Two rollers and a chain sprocket share this rotating part, which drives a pipe-rail trolley. All positions are measured from its middle.

- Bearing units with 25 mm bores have their ball planes at ±192 mm. Their inner rings end at ±211.8 mm.
- Roller hubs with 25 mm bores run from ±211.8 to ±282 mm. The pipes load them at ±275 mm, with up to 3 kN each in normal travel, and 4.5 kN on one of them at standstill.
- The sprocket's hub, also 25 mm in bore, is 28 mm long and centred at +89.6 mm.
- Torque is 14 N m, 35 N m at peak, at 190 rpm, through 8 × 7 mm parallel keys.
- A washer and an M10 × 25 screw at each end keep the roller on, but mustn't clamp it against the bearing.
- 300 a year; damp surroundings.

Bending decides this shaft, not torque. Each roller overhangs its bearing by 83 mm. With both fully loaded, that gives 3 kN × 83 mm = 249 N m all the way between the bearings. The sprocket's keyway sits in that stretch. On a 25 mm shaft the section modulus there would be about 1,250 mm³ and the stress about 200 MPa, reversed at every turn and raised further by the keyway's corners. I therefore use 42CrMo4 bar, bought quenched and tempered.

Even so, a 25 mm shaft would have no margin at the sprocket. Ground bar of this steel and size endures about 400 MPa reversed, and a milled keyway about doubles the 200 MPa, to 400 MPa. The shaft is therefore 30 mm thick from -165 to +165 mm. That brings the stress at the keyway down to about 110 MPa, or 220 MPa at its corners. At the steps, where the 25 mm ends begin, the stress is about 160 MPa, and the 2 mm fillets raise it to about 275 MPa.

The sprocket's 25 mm bore doesn't go on this thicker middle. I ask the sprocket's designer to bore it to 30 mm, for the same 8 × 7 mm key.

The 25 mm ends are ground to h7, so bearings and hubs slide on from either end. The thicker middle is ground to h7 too and carries only the sprocket, which passes over one end and is led on by a 0.3 mm chamfer. The steps stay about 10 mm clear of the bearings. The three keyways are 4 mm deep and in line, and can be milled in one setting: 50 mm long under the rollers, 25 mm under the sprocket.

The shaft is 565 mm long and stands 0.5 mm proud of each hub. The end washers seat on steel and leave the rollers free. The M10 threads are 24 mm deep.

Bare ground steel would rust in the damp, and rust pits start cracks. The seats and keyways are therefore greased as the parts go on. The free lengths are wiped clean and painted once the sprocket is in place, before the bearings follow: it couldn't slide over the paint. The paint stops at ±177 mm, so that the bearings seat on bare steel.

The part in CadQuery (millimetres):

```python
"""Drive shaft."""

import cadquery as cq

SHEET = 3.04
WALL_Y = 173  # inner face of the wall that each bearing unit is bolted to
BAY_Y = WALL_Y + SHEET
SHAFT_D = 25
MIDDLE_D, MIDDLE_HALF = 30, 165  # thicker between the bearings, for strength at the sprocket's keyway
STEP_R, STEP_LEAD = 2, 0.3  # fillet at each step, and the chamfer that leads the sprocket on
UNIT_H = 35.8
HUB_Y = BAY_Y + UNIT_H
HUB_END_Y = 282
KEY_W = 8
KEY_DEPTH = 4
ROLLER_KEY, SPROCKET_KEY = 50, 25
END_TAP, END_DRILL = 24, 30  # depths of the M10 thread and of its drilled hole, in each end
END_FLOAT = 0.5  # of each roller on the shaft
CHAIN_Y = 100
SPROCKET_T, SPROCKET_L = 7.2, 28


def shaft_section(d, half, lead=1):
    """Outside of a chamfered shaft, centred on z = 0."""
    return cq.Workplane("XY").cylinder(2 * half, d / 2).faces("|Z").chamfer(lead)


def end_taps(body):
    """M10 in both ends, for the screws of the end washers."""
    for end in (">Z", "<Z"):
        body = body.faces(end).workplane(origin=(0, 0, 0)).cboreHole(8.5, 10, END_TAP, END_DRILL)
    return body


DRIVE_HALF = HUB_END_Y + END_FLOAT  # proud of the hubs, so that the end washers seat on the shaft
ROLLER_KEY_Y = (HUB_Y + HUB_END_Y) / 2
KEYWAYS = [(-ROLLER_KEY_Y, ROLLER_KEY), (ROLLER_KEY_Y, ROLLER_KEY), (CHAIN_Y + (SPROCKET_T - SPROCKET_L) / 2, SPROCKET_KEY)]
SHAFT_FIT = SHAFT_D - 0.02  # h7 in the bearing units and hubs
MIDDLE_FIT = MIDDLE_D - 0.02  # h7 in the sprocket


def make_drive_shaft():
    """Against rust, its free lengths are painted and its seats greased."""
    shaft = shaft_section(SHAFT_FIT, DRIVE_HALF).union(shaft_section(MIDDLE_FIT, MIDDLE_HALF, STEP_LEAD))
    steps = cq.selectors.BoxSelector(
        (-MIDDLE_D, -MIDDLE_D, -MIDDLE_HALF - 1), (MIDDLE_D, MIDDLE_D, MIDDLE_HALF + 1)
    )
    shaft = shaft.edges("%CIRCLE").edges(steps).edges(cq.selectors.RadiusNthSelector(0)).fillet(STEP_R)
    shaft = end_taps(shaft)
    for (z, length), d in zip(KEYWAYS, (SHAFT_D, SHAFT_D, MIDDLE_D)):
        keyway = (
            cq.Workplane("YZ")
            .workplane(offset=d / 2 - KEY_DEPTH)
            .center(0, z)
            .slot2D(length, KEY_W, 90)
            .extrude(KEY_DEPTH)
        )
        shaft = shaft.cut(keyway)
    return shaft


result = make_drive_shaft()
```
